- Two of these carry the rear ends of the rails on which a robot's arm pivots; four are needed a year.
- Heights are from the foot, which stands on a frame tube 25 mm wide. Sideways positions are from the robot's middle.
- A bent bracket lies against the outer side, at 180, with 4.8 mm rivets at heights 16, 34 and 52 on the tube's centreline.
- A gusset on the front face has rivets at heights 22 and 46, at 167.5 sideways.
- The arm's rail, 25 wide and 50 high, butts against the front face from height 151 to 201, centred at 142.5 sideways. A knee bracket under it takes M5 bolts from front to back at heights 91, 111 and 131, on the same centreline.
- Load: up to about 500 N upward, when the motors drive the arm against its rear stop at their peak; about half as much downward; and sideways shaking when the robot is rammed.

Lengthways the rail and its brackets steady the post, but sideways it stands alone. I therefore turn a 25 x 50 mm box tube with its long side across the robot. Bent that way it is 5.5 times as stiff as 25 mm square tube of the same 2 mm wall. The 500 N along it is about 2 MPa, even where bolt holes cut into the 284 mm² of section. The rail brings it in 12.5 mm to one side of the post's middle, and that bending adds about 2 MPa more; 6061-T6 yields at about 240 MPa.

The 50 mm width also spans from the rail's inner face at 130 to the bracket at 180, so both joints land on one piece. It is 6061-T6, sawn to 203 mm, which covers the rail's whole end with 2 mm over, and drilled on the mill.

The three knee bolts cross the hollow section, so one wall is opened to 8.1 mm at each for a sleeve that stops the tube from being crushed. The other wall keeps a 5.5 mm hole. A row of five 4.5 mm spare holes runs up from 88 mm.

CAD program (build123d, mm):

```python
"""Rear post, lying down: x is the height from its foot, and z runs outward from the post's middle, which is 155 from the robot's.

+y looks forward on the left post and backward on the right one."""

import math
from build123d import *

TUBE, TUBE_HIGH, WALL = 25, 50, 2  # 1 x 1 and 2 x 1 inch tube in metric stock
HALF = TUBE / 2
SLEEVE_HOLE = 8.1
RIVET_HOLE = 5
M5_HOLE = 5.5
GRID_HOLE, GRID_PITCH = 4.5, 25  # the row of spare holes along some of the tubes
PRESS = 0.015  # a seat is so much under its bearing, which its flange and the stack on its shaft keep in place
HEX_BEARING = dict(outside=28.575, flange=31.1, bore=None, depth=6.5)  # FR8 flanged bearing with a hex bore
LARGE_BEARING = dict(outside=26, flange=28, bore=10, depth=6.5)  # F6000
SMALL_BEARING = dict(outside=22, flange=25, bore=10, depth=4.5)  # F6900
PIVOT_BEARING = dict(outside=30, flange=32.5, bore=17, depth=5.5)  # F6903
SEAT, LARGE_SEAT, SMALL_SEAT, PIVOT_SEAT = (b["outside"] - PRESS for b in (HEX_BEARING, LARGE_BEARING, SMALL_BEARING, PIVOT_BEARING))
LEAD_IN = 0.4  # chamfer at the mouth of a seat and on the end of a shaft
MOTOR_BOLTS = 50.8
AXLE_Z = 77
REAR = -386
RAIL_IN = 275
RAIL_Y = RAIL_IN + HALF
RAIL_TOP = AXLE_Z + TUBE
DECK = RAIL_TOP + TUBE
CROSS_X = 87.5
CROSS_BOLTS = (119, RAIL_Y)
CORNER_BOLTS = (310, 330)
STUB_X = (-147, 152)
STUB_BOLTS = (-10, 10)
TIE_BOLT_X, TIE_OFFSET = -155.5, 6
RAIL_PILOT = 28.6  # takes the end of an FR8 bearing
SEATS = (SEAT, LARGE_SEAT, SMALL_SEAT, PIVOT_SEAT, RAIL_PILOT)
PIVOT_X, PIVOT_Z = -115, 278
TOWER_REAR, TOWER_FRONT = REAR + TUBE - PIVOT_X, CROSS_X + HALF - PIVOT_X
POST_TOP = PIVOT_Z + TUBE + 2
BRACKET_RIVETS = (16, 34, 52)
POST_GUSSET_UP = (22, 46)
KNEE_HOLES = (20, 40, 60)
HEAD_GUSSET_RAIL, HEAD_GUSSET_POST = [(x, z) for x in (-38, -HALF) for z in (-13, 13)], (-38, -63)
PIVOT_BOLTS = [(-58, 13), (-58, -13), (52, 13)]
MOTOR_PLATE_BOLTS = [(-153, 13), (-153, -13), (-78, 2)]
ARM_MOTOR = (-116, 0)
HEAD_SCREW = MOTOR_BOLTS / 2 / math.sqrt(2)
BEAM_IN = 25
BEAM_Y = BEAM_IN + HALF
SPROCKET_BOLTS = [(x, z) for x in (-27, 27) for z in (-14, 14)]
REAR_STOP_Y = 26
HEAD_X = 460
UPRIGHT_BOLTS, HEAD_BOLTS = (104, 124), (-BEAM_Y, -15, 15, BEAM_Y)  # they clamp uprights and head tube between two plates
STAY_X = 335
CHEEK_BOLTS, CHEEK_REAR_BOLTS = (-12, 12, 40, 65), [(349, -12), (349, 12)]
SCOOP_POST_Y = 100


def sized(points, d):
    return [(*p, d) for p in points]


ARM_MOTOR_SCREWS = [(ARM_MOTOR[0] + s * HEAD_SCREW, s * HEAD_SCREW) for s in (-1, 1)]
KNEE_Z = PIVOT_Z - TUBE - RAIL_TOP
BOLTED = {  # tube: its height, and the bolts that pass right through it from the narrow face (x, y) and from the side (x, z)
    "Drive rail": (TUBE_HIGH, [(TIE_BOLT_X, 0), (CROSS_X, 0)], [(x, z) for x in STUB_X for z in STUB_BOLTS]),
    "Rear tube": (TUBE_HIGH, [(s * y, 0) for s in (-1, 1) for y in (REAR_STOP_Y, *CORNER_BOLTS)], []),
    "Front stub": (TUBE_HIGH, [(y, 0) for y in CORNER_BOLTS], []),
    "Cross tube": (TUBE_HIGH, [(s * y, 0) for s in (-1, 1) for y in (BEAM_Y, CROSS_BOLTS[0])], []),
    "Cross stub": (TUBE, [(y, 0) for y in CROSS_BOLTS], []),
    "Stub spacer": (TUBE, [(z, 0) for z in STUB_BOLTS], []),
    "Stub tie": (TUBE, [(0, TIE_OFFSET)], []),
    "Rear post": (TUBE_HIGH, [], [(KNEE_Z - z, -HALF) for z in KNEE_HOLES]),
    "Front post": (TUBE, [(PIVOT_Z + z - DECK, 0) for z in HEAD_GUSSET_POST], []),
    "Top rail": (
        TUBE_HIGH,
        [(TOWER_REAR + x, 0) for x in KNEE_HOLES],
        PIVOT_BOLTS + MOTOR_PLATE_BOLTS + ARM_MOTOR_SCREWS + [(TOWER_FRONT + x, z) for x, z in HEAD_GUSSET_RAIL],
    ),
    "Arm beam": (TUBE_HIGH, [(STAY_X, 0)], SPROCKET_BOLTS + CHEEK_REAR_BOLTS + [(HEAD_X, z) for z in CHEEK_BOLTS[:2]]),
    "Upright": (TUBE, [(z, 0) for z in CHEEK_BOLTS[2:]], [(z, 0) for z in UPRIGHT_BOLTS]),
    "Head tube": (TUBE, [(s * SCOOP_POST_Y, 0) for s in (-1, 1)], [(y, 0) for y in HEAD_BOLTS]),
    "Scoop tube": (TUBE, [(s * SCOOP_POST_Y, 0) for s in (-1, 1)], []),
}


def rod(d, start, end):
    start, end = Vector(start), Vector(end)
    return Solid.make_cylinder(d / 2, (end - start).length, Plane(start, z_dir=end - start))


def disc(d, z0, z1, at=(0, 0)):
    return rod(d, (*at, z0), (*at, z1))


def lathed(points):
    """A solid of revolution about z from its corners (r, z)."""
    return Solid.revolve(Face(Wire.make_polygon([(r, 0, z) for r, z in points])), 360, Axis.Z)


def lead_ins(d, z0, z1, at=(0, 0)):
    """The chamfers at both mouths of a seat."""
    r = d / 2
    return [
        lathed([(0, z), (r + LEAD_IN, z), (r - LEAD_IN, z + 2 * way * LEAD_IN), (0, z + 2 * way * LEAD_IN)]).moved(Pos(*at))
        for z, way in ((z0, 1), (z1, -1))
    ]


def tube(start, end, high, top=(), side=(), grid=None, cuts=(), bolted=None):
    """Box tube along x with holes through both walls: top (x, d), side (x, z, d), spare ones from grid on, and sleeved ones for its bolts."""
    _, down, across = BOLTED[bolted] if bolted else (high, [], [])
    top, side = [(*h, 0) for h in top] + [(x, M5_HOLE, y) for x, y in down], [*side, *sized(across, M5_HOLE)]
    cuts = [*cuts, *(disc(SLEEVE_HOLE, 0, high, p) for p in down), *(rod(SLEEVE_HOLE, (x, 0, z), (x, TUBE, z)) for x, z in across)]
    if grid is not None:
        spare = [grid + GRID_PITCH * k for k in range(int((end - 8 - grid) / GRID_PITCH) + 1)]
        top += [(x, GRID_HOLE, 0) for x in spare if all(abs(x - h[0]) > 10 for h in top)]
    with BuildPart() as piece:
        with BuildSketch(Plane.YZ.offset(start)):
            Rectangle(TUBE, high)
            Rectangle(TUBE - 2 * WALL, high - 2 * WALL, mode=Mode.SUBTRACT)
        extrude(amount=end - start)
        holes = [disc(d, -high, high, (x, y)) for x, d, y in top] + [rod(d, (x, -TUBE, z), (x, TUBE, z)) for x, z, d in side]
        add(holes + cuts, mode=Mode.SUBTRACT)
        for x, z, d in side:
            if d in SEATS:
                add([cone.rotate(Axis.X, 90) for cone in lead_ins(d, -HALF, HALF, (x, z))], mode=Mode.SUBTRACT)
    return piece.part


side = [(z, HALF, RIVET_HOLE) for z in POST_GUSSET_UP]

result = tube(0, POST_TOP - RAIL_TOP, TUBE_HIGH, [(z, RIVET_HOLE) for z in BRACKET_RIVETS], side, grid=88, bolted="Rear post")
```
